Close the oil-filled gear room at the back of a robot's upper arm, and carry what stands behind it. Datum: joint face; y and z from the forearm's axis.

The housing has M6 threads at (±82, 107), (±86, 5), (±80, -65) and 6 mm dowels at (-86, -14), (86, 24). A layshaft's 26 by 8 mm bearing slides at (-38.25, 66.25), under up to 0.9 kN. Motor 4 (oil-tight shaft end, 50 mm spigot, four M5 on 70 mm) must gear with that shaft from (16.15, 66.25), its face 41 mm back.

Two belt motors hang on plates, by M6 screws at z = -61.5 and 22.5: at y = 58.3, 41 mm back, and at y = -58.3, 57 mm back. A 20 mm shaft leaves through a 32 by 7 mm seal at the origin; a 17 mm harness passes at (55, -108), in a grommet for a 34 mm hole. A gasketed cover, 192 by 257 mm with its middle at z = -6.5, needs M5 threads at (±85, 70) and (±85, -112). 1,500 a year.

Everything here depends on position, so one piece holds it all. A356 is cast in sand as a 14 mm plate with the motor seats standing on it, which saves separate brackets.

The joint face, both dowel holes, the bearing's seat and motor 4's spigot bore are cut in one set-up. That holds the 54.4 mm between motor and layshaft. One dowel fits a hole and the other a slot, so they don't fight each other.

Motor 4 sits on a 64 mm square boss. The belt motors' plates need only two points each, so they get round posts of 16 mm, 27 and 43 mm tall.

The bearing's seat is 8.6 mm deep, which leaves room for a shim behind the 8 mm bearing and about 5 mm of wall. The housing screws' heads are sunk 7 mm, below the gasket's face. Only the rim round a 144 by 226 mm field is milled for the gasket.

The model, in CadQuery:

```python
"""Gear cover. The joint face lies at x = -125, and the motors stand behind it, toward -x; y and z are from the forearm's axis."""

import math
import cadquery as cq


def circle(pcd, count, first=0.0, about=(0, 0)):
    """Places evenly spaced on a pitch circle."""
    turns = [math.radians(first + 360 * k / count) for k in range(count)]
    return [(about[0] + pcd / 2 * math.cos(t), about[1] + pcd / 2 * math.sin(t)) for t in turns]


def polar(radius, angle, about=(0, 0)):
    return circle(2 * radius, 1, angle, about)[0]


def grid(us, vs, about=(0, 0)):
    return [(about[0] + u, about[1] + v) for u in us for v in vs]


CENTRE = [(0, 0)]
PITCH = {5: 0.8, 6: 1.0}
LEAD_IN = 0.5
DOWEL_HOLE = 6.02  # of a pair of dowels, one slips into a hole and one into a slot
DOWEL_SLOT = (8, DOWEL_HOLE, 3)
SHIM = 0.5  # nominal; it is chosen on assembly, to set the layshaft's end float
DRILL_POINT = 140


def centres(a, b):
    """The centre distance of two gears, each given as (module, count)."""
    return a[0] * (a[1] + b[1]) / 2


SMALL_PILOT, SMALL_PCD = 50, 70
ROLL_TEETH, LAYSHAFT_TEETH = (1, 136), (1, 17)
LAY_WHEEL_TEETH, PINION_4_TEETH = (0.8, 119), (0.8, 17)
END_FLOAT = 0.1  # of the layshaft, set by a shim
LAY_X = -133  # the layshaft's rear end; its bearing there slides in the gear cover
LAY_FLOOR = LAY_X - END_FLOAT - SHIM
BELT_CENTRES = 61.5
CLAMP = (20, 54, 36, 40)  # the harness's clamp under the housing; half its height, the third number, sets the level of the harness hole
ELBOW_CLAMP, ELBOW_PAD = (-76, 55), -90
HOUSING_BACK = -125
LAYSHAFT_AT = polar(centres(ROLL_TEETH, LAYSHAFT_TEETH), 120)
MOTOR_4_AT = polar(centres(LAY_WHEEL_TEETH, PINION_4_TEETH), 0, LAYSHAFT_AT)
BELT_ANGLES = (-18.5, 198.5)
MOTOR_5_AT, MOTOR_6_AT = (polar(BELT_CENTRES, a) for a in BELT_ANGLES)
COVER_BACK, MOTOR_4_X, MOTOR_5_X, MOTOR_6_X, MOTOR_PLATE_T = -139, -166, -172, -188, 6
POST_SPAN = (-42, 42)
POSTS_5, POSTS_6 = grid((0,), POST_SPAN, MOTOR_5_AT), grid((0,), POST_SPAN, MOTOR_6_AT)
GEAR_COVER_SCREWS = [(-82, 107), (82, 107), (-86, 5), (86, 5), (-80, -65), (80, -65)]
GEAR_COVER_DOWELS = [(-86, -14), (86, 24)]
REAR_COVER_SCREWS = grid((-85, 85), (70, -112))
COVER_OUTLINE = (-96, 96, -135, 122, 25)
HARNESS_HOLE, GROMMET = (ELBOW_CLAMP[1], ELBOW_PAD - CLAMP[2] / 2), (34, 17)


def across(level):
    """The workplane across the x axis; its coordinates are y and z."""
    return cq.Workplane("YZ", origin=(level, 0, 0))


def rod(d, start, end, places=CENTRE):
    return across(start).pushPoints(places).circle(d / 2).extrude(end - start)


def slab(size, start, end, place=(0, 0)):
    """size: width, height and the radius of the corners."""
    width, height, radius = size
    outline = cq.Sketch().rect(width, height).vertices().fillet(radius)
    return across(start).center(*place).placeSketch(outline).extrude(end - start)


def seat_section(d, depth):
    """(diameter, depth) of a bearing seat or pilot, with its lead-in."""
    return [(0, 0), (d + 2 * LEAD_IN, 0), (d, LEAD_IN), (d, depth), (0, depth)]


def drilled_section(d, depth, core, deep):
    """(diameter, depth) of a tapped or reamed hole; the drill goes deeper, ahead of the tap or reamer."""
    point = core / 2 / math.tan(math.radians(DRILL_POINT / 2))
    return [(0, 0), (d, 0), (d, depth), (core, depth), (core, deep), (0, deep + point)]


def tap_section(d, depth):
    return drilled_section(d, depth, d - PITCH[d], depth + 2.5 * PITCH[d])


def machine(body, section, side, start, places=CENTRE):
    """Cuts a turned section from the level start; side is 1 if its mouth faces +x, and -1 if it faces -x."""
    profile = [(-side * depth, d / 2) for d, depth in section]
    tool = cq.Workplane("XY").polyline(profile).close().revolve(360, (0, 0, 0), (1, 0, 0))
    for y, z in places:
        body = body.cut(tool.translate((start, y, z)))
    return body


# the plate, with the motor's pad and the posts behind it
y0, y1, z0, z1, radius = COVER_OUTLINE
cover = (
    slab((y1 - y0, z1 - z0, radius), HOUSING_BACK, COVER_BACK, (0, (z0 + z1) / 2))
    .union(slab((64, 64, 7), COVER_BACK, MOTOR_4_X, MOTOR_4_AT))
    .union(rod(16, COVER_BACK, MOTOR_5_X + MOTOR_PLATE_T, POSTS_5))
    .union(rod(16, COVER_BACK, MOTOR_6_X + MOTOR_PLATE_T, POSTS_6))
    .cut(rod(GROMMET[0], HOUSING_BACK, COVER_BACK, [HARNESS_HOLE]))
)

# bearing seats and the motor's pilot
cover = machine(cover, seat_section(26, HOUSING_BACK - LAY_FLOOR), 1, HOUSING_BACK, [LAYSHAFT_AT])
cover = cover.cut(rod(20, LAY_FLOOR, LAY_FLOOR - 0.5, [LAYSHAFT_AT]))
cover = machine(cover, seat_section(32, HOUSING_BACK + 132), 1, HOUSING_BACK)
cover = cover.cut(rod(23, -132, COVER_BACK - 4))
cover = machine(cover, seat_section(SMALL_PILOT, HOUSING_BACK - MOTOR_4_X + 3), 1, HOUSING_BACK, [MOTOR_4_AT])

# dowels
cover = machine(cover, drilled_section(DOWEL_HOLE, 8, 5.8, 9), 1, HOUSING_BACK, GEAR_COVER_DOWELS[:1])
cover = cover.cut(slab(DOWEL_SLOT, HOUSING_BACK, HOUSING_BACK - 8, GEAR_COVER_DOWELS[1]))

# counterbored screw holes
cover = cover.cut(rod(6.6, HOUSING_BACK, COVER_BACK - 1, GEAR_COVER_SCREWS))
cover = cover.cut(rod(11, COVER_BACK, COVER_BACK + 7, GEAR_COVER_SCREWS))

# tapped holes
cover = machine(cover, tap_section(5, 10), -1, MOTOR_4_X, circle(SMALL_PCD, 4, 45, MOTOR_4_AT))
cover = machine(cover, tap_section(6, 16), -1, MOTOR_5_X + MOTOR_PLATE_T, POSTS_5)
cover = machine(cover, tap_section(6, 16), -1, MOTOR_6_X + MOTOR_PLATE_T, POSTS_6)
cover = machine(cover, tap_section(5, 9.5), -1, COVER_BACK, REAR_COVER_SCREWS)

result = cover
```
